Each ear of a toy robot ends in a round recess that needs a decorative cap in a second colour. The cap also covers the hole in the recess.

Datum: ear axis, on the bottom of the recess; outward is positive.
- Recess: 25.8 mm diameter at the bottom, 26 mm at the mouth, 1 mm deep.
- Hole in its middle: 10.08 mm diameter, through a 1.8 mm wall of ABS. The space behind is free for 5 mm.
- The cap may stand out by up to 5 mm.

It is the outermost point of the head, so it can take a blow when the robot falls on its side from 900 mm. Children will pick at its edge. No sharp edges. We need 200,000 a year, two per robot.

Small fingers should find no edge to lift, so the cap's rim sits down in the recess. The disc is 24.8 mm across and 1.2 mm high at the rim, only 0.2 mm above the recess's mouth. From there it slopes up to a shallow dome 3.3 mm high, so a side blow lands in the middle, and the disc passes it to the ear's wall round the hole.

A 10 mm spigot, 2.6 mm long, fits the hole with 0.08 mm of play. That centres the cap and gives a long ring for solvent cement, which suits ABS on ABS. The spigot is hollow, with a wall of about 1.3 mm; a solid one would leave a thick lump behind the face and a sink mark in the dome.

A groove round the dome is decoration. The part is round, so it needs no orientation and serves both ears, and it moulds without slides.

The model, in CadQuery:

```python
"""Ear cap."""

import math
import cadquery as cq

DRAFT = 1
EAR_CAP_R = 12.4
EAR_SPIGOT_D = 10


def tan(angle):
    return math.tan(math.radians(angle))


def dome(r, edge, top):
    """The points of a ball's cap in a half section: halfway along its arc, and on the axis."""
    rise = top - edge
    radius = (r ** 2 + rise ** 2) / (2 * rise)
    return (r / 2, top - radius + math.sqrt(radius ** 2 - r ** 2 / 4)), (0, top)


spigot_r = EAR_SPIGOT_D / 2
bore_r = (EAR_SPIGOT_D - 2.6) / 2

# A half section of (radius, height) points, to revolve about z
result = (
    cq.Workplane("XZ")
    .moveTo(0, 0.8)
    # the spigot's bore, which widens downwards by the draft
    .lineTo(bore_r, 0.8)
    .lineTo(bore_r + (0.8 + 2.6) * tan(DRAFT), -2.6)
    # the spigot
    .lineTo(spigot_r - 0.3, -2.6)
    .lineTo(spigot_r, 0.4 - 2.6)
    .lineTo(spigot_r, 0)
    # the cap
    .lineTo(EAR_CAP_R, 0)
    .lineTo(EAR_CAP_R - 0.1, 1.2)
    .lineTo(8, 2.6)
    .lineTo(7.4, 2)
    .lineTo(6.6, 2)
    .lineTo(6, 2.9)
    .threePointArc(*dome(6, 2.9, 3.3))
    .close()
    .revolve(360, (0, 0), (0, 1))
)
```
